Closes the motor of a robot joint toward its strain wave gear, and holds the motor shaft's front bearing.

Datum: the gear's rear face, z = 0, positive toward the motor.

- Housing: bore Ø110 H6, shared with the gear.
- Gear: only its rim outside Ø88 may be clamped. From Ø62 to Ø88 a diaphragm flexes and needs 0.5 mm. Inside is an opening of Ø62, free to z = -17.
- Motor can: front face at z = 5, bore Ø85 H6, to be centred by this part.
- Twelve M4 screws on Ø102, the first at 15°, clamp gear, this part and can to the housing.
- Bearing 25 x 37 x 7 from z = -6 to 1; a spring preloads it toward the gear.
- Motor windings begin at z = 5, between Ø57 and Ø77. The stator's core fills the can's bore from z = 8.
- Bearing true to the housing bore within 0.015 mm.
- Load: 150 N·m peak passes through the clamped rim.
- 150 a year.

The 0.015 mm decides how this disc is made: rim, bearing seat and can spigot are turned in one chucking from 6061-T6, so no re-clamping error comes between them.

The rim is 5 mm thick, and each is turned to its own housing's measured bore, 0.005 to 0.015 mm smaller. An H6 bore may measure up to 110.022 mm. A fixed rim of Ø109.99 would then have 0.032 mm of play and the bearing could sit 0.016 mm off centre, which misses the 0.015 mm before any turning error is counted. The matched rim allows 0.0075 mm off centre at most, and leaves as much again for the turning. So the housing is bored and measured first, and its disc is marked with its number and stays with it. The model shows the rim for a bore of exactly 110 mm, at Ø109.99. A Ø84.99 spigot, 2 mm high, centres the can. Twelve M4 screws at 3 kN with a friction of 0.15 pass 12 x 3,000 x 0.15 x 0.051 = 275 N·m through the rim.

A Ø46 hub reaches 8 mm into the gear's Ø62 opening, so the bearing sits partly inside the gear and the joint stays short. The seat is Ø36.98, a 0.02 mm press. Warming the disc by 80 K opens it by about 0.07 mm, enough to slip over the bearing. A shoulder on the gear side takes the preload.

The web stays 1 mm clear of the windings. A recess 0.5 mm deep, from Ø58 to Ø88, gives the diaphragm its room and leaves 3.5 mm of web.

The model, in FreeCAD:

```python
"""Large adapter disc. The gear's rear face, z = 0 in the brief, lies at z = 39 here; z points toward the motor in both."""

import FreeCAD as App
import Part
from FreeCAD import Vector
from math import cos, radians, sin

CLEAR = {3: 3.4, 4: 4.5, 5: 5.5, 6: 6.6, 8: 9.0}
CLOSE_PLAY = 0.01
BEARING_PRESS = 0.02

# the drive
out_d = 85
gear_d = 110
gear = (21, 39)
gear_screws = (4, 12, 102, 35)
gear_start = 15
spline_d = 62
adapter = 44
hub_d = 46
bearing = (25, 37, 7)
front_bearing = 33
stator_d = 85
DIAPHRAGM_ROOM = 0.5


def polar(r, angle):
    return r * cos(radians(angle)), r * sin(radians(angle))


def half(points):
    """The half section (radius, z) of a turned piece."""
    corners = [Vector(r, 0, z) for r, z in points]
    return Part.Face(Part.makePolygon(corners + corners[:1]))


def ring(outer, inner, z0, z1):
    base = Vector(0, 0, z0)
    return Part.makeCylinder(outer / 2, z1 - z0, base).cut(Part.makeCylinder(inner / 2, z1 - z0, base))


def adapter_blank():
    back, seat, nose, rim = gear[1], (bearing[1] - BEARING_PRESS) / 2, front_bearing - 2, (gear_d - CLOSE_PLAY) / 2
    inner = seat - 1.6
    spigot = (stator_d - CLOSE_PLAY) / 2
    section = half([
        (inner, nose),
        (hub_d / 2 - 0.5, nose), (hub_d / 2, nose + 0.5),
        (hub_d / 2, back),
        (rim, back),
        (rim, adapter - 0.4), (rim - 0.4, adapter),
        (spigot, adapter),
        (spigot, adapter + 2 - 0.4), (spigot - 0.4, adapter + 2),
        (stator_d / 2 - 3, adapter + 2),
        (stator_d / 2 - 3, adapter - 1),
        (seat + 0.4, adapter - 1), (seat, adapter - 1 - 0.4),
        (seat, front_bearing),
        (inner, front_bearing),
    ])
    return section.revolve(Vector(0, 0, 0), Vector(0, 0, 1), 360)


def diaphragm():
    """The outer and inner diameter of the room in which the flexspline's diaphragm rocks."""
    return out_d + 3, spline_d - 4


def make_adapter_disc():
    """Closes the motor can and holds the front bearing. It bears on the flexspline's rim only, and is piloted beside it in the same bore of the housing.
    Rim, bearing seat and spigot are finished in one chucking; the disc is warmed to go over the bearing.
    Each rim is turned 0.005 to 0.015 under its own housing's measured bore; it is drawn for a bore of nominal size."""
    disc = adapter_blank()
    disc = disc.cut(ring(*diaphragm(), gear[1], gear[1] + DIAPHRAGM_ROOM))
    size, count, d, _ = gear_screws
    holes = [
        Part.makeCylinder(CLEAR[size] / 2, adapter - gear[1],
                          Vector(*polar(d / 2, gear_start + 360 * k / count), gear[1]))
        for k in range(count)
    ]
    return disc.cut(holes)


result = make_adapter_disc()
Part.show(result)
```
